- Upright wall round the grease pump on a robot's carriage. It keeps cartons, boots and loose cables off the pump.
- Datum: the middle of the guard's open side, which faces the robot's base; y outward.
- It stands between two flat steel rims, 160 mm apart in height. Each rim is a U, 360 mm wide and 510 deep, with outer corners of 164.5 mm radius. The wall follows their outer edge.
- The pump stands at x = 30, y = 150. Its foot is 156 x 100 mm, and its lines leave through the open side or over the top.
- The arm turns above the upper rim.
- 60 a year. Knocks only, no steady load.

The rims already give the shape, so the wall only has to follow them and resist a knock. A strip of DC01 sheet, 160 mm wide and 3 mm thick, is laser-cut and rolled to a U.

Its corners have 160 mm inside radius. With 357 mm over the outside, that leaves just 31 mm of flat between the two curves, so the end is nearly a half circle. Such a curve is stiffer than a flat panel of the same sheet, and it has no corner on which a cable could catch.

The wall stands 1.5 mm inside the rims' edge all round, which leaves a ledge for the weld. Its legs run straight to the open side, where a hand can reach the pump.

It has no holes: the rims take the screws.

The model, in CadQuery:

```python
"""Guard wall.

The origin is in the middle of the open side, at half the wall's height; x points up, y across and z toward the robot's base.
"""

import cadquery as cq

guard_w = 360
guard_span = (-880, -370)
guard_h = 170
guard_t = 3

guard_rim_t, guard_radius, guard_depth = 5, 160, guard_span[1] - guard_span[0]
guard_side, guard_front = guard_w / 2 - guard_t, guard_t - guard_depth  # middle plane of the sheet
length = guard_h - 2 * guard_rim_t


def bent_block(offset, radius):
    """A block with two round corners, its sides offset outward from the sheet's middle plane."""
    return (
        cq.Workplane("XY")
        .box(length, 2 * (guard_side + offset), offset - guard_front, centered=(True, True, False))
        .translate((0, 0, guard_front - offset))
        .edges("|X and <Z")
        .fillet(radius)
    )


# one thickness, radius inside and radius plus thickness outside
result = bent_block(guard_t / 2, guard_radius + guard_t).cut(bent_block(-guard_t / 2, guard_radius))
```
